- Insulates the copper of a motor winding from one slot of its steel core.
- Slot section: 15 mm deep, 11 mm wide at the bore side and 19 mm at the back, corners of 2 mm radius. A mouth 3 mm wide opens in the middle of the narrow side.
- The core is 50 mm long, with sharp stamped edges at both ends.
- 150 enamelled wires of 0.9 mm are pushed in through the mouth afterwards, and must go in without force.
- A flat wedge of aramid paper, 7.5 mm wide, 0.5 mm thick and 56 mm long, is then slid in lengthwise between the wires and the liner's narrow side, and closes the mouth.
- Voltage to the core: up to 390 V, chopped by an inverter.
- The winding may reach 130 °C, and is varnished as a whole.
- Twelve slots a motor, 48,000 pieces a year.

Heat and voltage rule out ordinary paper, and a moulded wall of 0.8 mm would take about 44 mm² from the wires. Aramid paper 0.25 mm thick stands 130 °C and takes only about 14 mm² of the slot's 220 mm².

The piece is a flat rectangle, die-cut and folded hot over a form of the slot. It follows all four sides and the 2 mm corners, so it lies against the steel and the wires cannot push it into a fold. On the narrow side it stops at both edges of the 3 mm mouth and leaves the way in open. There the wedge takes over: it laps 2.25 mm over the liner on each side, and keeps the wires off the mouth's bare steel edges.

Its length is 56 mm. It therefore stands 3 mm out of the core at each end, which keeps the wires off the sharp edges where they turn and gives the voltage a 3 mm path over the surface. Varnish later bonds it to core and winding, so it needs no fastening of its own.

CAD program (FreeCAD, mm):

```python
"""Slot liner."""

import math

import FreeCAD as App
import Part
from FreeCAD import Vector

STACK = 50
SLOT_R = 37
SLOT_MOUTH = 3
SLOT, SLOT_CORNER = [(SLOT_R, -5.5), (52, -9.5), (52, 9.5), (SLOT_R, 5.5)], 2
LINER_T = 0.25
LINER_OUT = 3


def rounded(points, radius):
    corners = [Vector(x, y, 0) for x, y in points]
    arcs = []
    for i, corner in enumerate(corners):
        back = (corners[i - 1] - corner).normalize()
        ahead = (corners[(i + 1) % len(corners)] - corner).normalize()
        half = back.getAngle(ahead) / 2
        setback = radius / math.tan(half)
        inward = (back + ahead).normalize()
        middle = corner + inward * (radius / math.sin(half) - radius)
        arcs.append((corner + back * setback, middle, corner + ahead * setback))

    edges = []
    for i, (start, middle, end) in enumerate(arcs):
        edges.append(Part.Arc(start, middle, end).toShape())
        edges.append(Part.LineSegment(end, arcs[(i + 1) % len(arcs)][0]).toShape())
    return Part.Face(Part.Wire(edges))


def lined_slot():
    return rounded(SLOT, SLOT_CORNER).makeOffset2D(-LINER_T)


length = STACK + 2 * LINER_OUT
liner = rounded(SLOT, SLOT_CORNER).extrude(Vector(0, 0, length))
room = lined_slot().extrude(Vector(0, 0, length))
mouth = Part.makeBox(2, SLOT_MOUTH, length, Vector(SLOT_R - 1, -SLOT_MOUTH / 2, 0))

result = liner.cut(room).cut(mouth).translated(Vector(0, 0, -LINER_OUT))
Part.show(result)
```
